This is the left of two lengthwise beams under an ironing board's top sheet. Distances run from the nose tip, depths from the sheet's underside, sides from the centreline.

- A plastic shoe, 30 mm high and centred 16 mm deep, runs inside it, its back 73.9 mm out. The shoe's middle travels from 269 to 531 mm; it enters from the nose end.
- Through it pass an 8 mm hinge axle (865 mm, 24 deep), an 8 mm tube (550.4 mm, 7.2 deep) and a 6 mm turning shaft (572 mm, 7.8 deep).
- It meets a 15 mm deep edge loop at 51 and 1,043.5 mm. A cloth hem lies under the loop, up to 96 mm from the tip and from 1,030 mm on.

Worst loads: 100 N down at 95 mm with the shoe at 460 mm, and 295 N lengthwise at the hinge. Hands and clothes pass beneath. 150,000 a year.

A channel open toward the centreline is both beam and track. It is punched flat and roll formed from 0.6 mm S235, then coated after welding.

At 32 mm deep it leaves 30.8 mm inside, so the shoe has 0.4 mm above and below. The flanges are 10 mm wide. Bending at the shoe is 100 N × 365 mm over a section modulus of about 276 mm³, or roughly 132 MPa against 235 MPa.

The full section runs from 145 to 1,020 mm. Beyond it, only an 11 mm deep tongue goes on to the loop, so it passes above the hem. At the nose the depth falls away over a 40 mm ramp, and the lower flange's corners are cut by 6 mm, so that clothes and fingers don't catch.

The holes are 8.4 mm for axle and tube and 6.6 mm for the shaft, which leaves room for paint. All three lie in the web, clear of the bends.

The part in CadQuery (millimetres):

```python
"""Left rail.

The origin is on the web's outer face, 75 mm left of the centreline, at the sheet's underside and 525 mm from the nose tip.
x points to the centreline, y away from the nose and z up, so a distance from the tip is y + 525 and a depth is -z.
"""

import cadquery as cq
from math import cos, radians, sqrt

LENGTH = 1050
NOSE_R = 92
CLOTH = 0.5
RIM_W = 6
RAIL_X, RAIL_W, RAIL_H, RAIL_T = 75, 10, 32, 0.6
TRACK_FROM, TRACK_TO, RAIL_TONGUE = -380, 495, 11  # the full channel carries the nose; over the hem only a tongue runs on to the rim
RAIL_RAMP, RAIL_TOE, RAIL_CORNER = 40, 2, 6  # cut back so that neither clothes nor fingers catch
BAR_D = 8
TIE_DEPTH = 7.2
STANCE, PIVOT_Y = 56, 173
UPPER = 298
AXLE_DEPTH = 24
HINGE_D = 8
PLAY = 0.4
SNUG = 0.1
SLIDE_L = 30
ROD_PLAY = 0.3
LEVER_D = 6
LEVER_Y = 47
LEVER_DEPTH = 7.8
NOSE_C = (0, NOSE_R - LENGTH / 2)
RIM_IN = CLOTH + RIM_W
RAIL_FROM = NOSE_C[1] - sqrt((NOSE_R - RIM_IN) ** 2 - RAIL_X ** 2) + SNUG
RAIL_TO = LENGTH / 2 - RIM_IN
HINGE_Y = PIVOT_Y + UPPER * cos(radians(STANCE))
SLIDER_Y = 2 * PIVOT_Y - HINGE_Y
TIE_Y = SLIDER_Y + SLIDE_L / 2 + BAR_D / 2  # the tie bar runs from rim to rim; the slides stop on it at full height
LEVER_HOLE = LEVER_D + 2 * ROD_PLAY

channel = (
    cq.Workplane("XY", origin=(RAIL_T, RAIL_FROM, RAIL_T - RAIL_H))
    .box(RAIL_W, RAIL_TO - RAIL_FROM, RAIL_H - 2 * RAIL_T, centered=False)
    .edges("|Y and <X")
    .fillet(RAIL_T)
)

cutouts = (
    cq.Workplane("YZ")
    .polyline([
        (RAIL_FROM, -RAIL_TONGUE), (RAIL_FROM, -RAIL_H), (TRACK_FROM, -RAIL_H), (TRACK_FROM, RAIL_TOE - RAIL_H),
        (TRACK_FROM - RAIL_RAMP, -RAIL_TONGUE),
    ])
    .close()
    .moveTo(TRACK_TO, -RAIL_TONGUE - RAIL_H)
    .rect(LENGTH, RAIL_H, centered=False)
    .moveTo(HINGE_Y, -AXLE_DEPTH)
    .circle((HINGE_D + PLAY) / 2)
    .moveTo(TIE_Y, -TIE_DEPTH)
    .circle((BAR_D + PLAY) / 2)
    .moveTo(LEVER_Y, -LEVER_DEPTH)
    .circle(LEVER_HOLE / 2)
    .extrude(RAIL_W, both=True)
)

rail = (
    cq.Workplane("XY", origin=(0, RAIL_FROM, -RAIL_H))
    .box(RAIL_W, RAIL_TO - RAIL_FROM, RAIL_H, centered=False)
    .edges("|Y and <X")
    .fillet(2 * RAIL_T)
    .cut(channel)
    .cut(cutouts)
    .edges("|Z")
    .edges("<Z")
    .chamfer(RAIL_CORNER)
)

result = rail
```
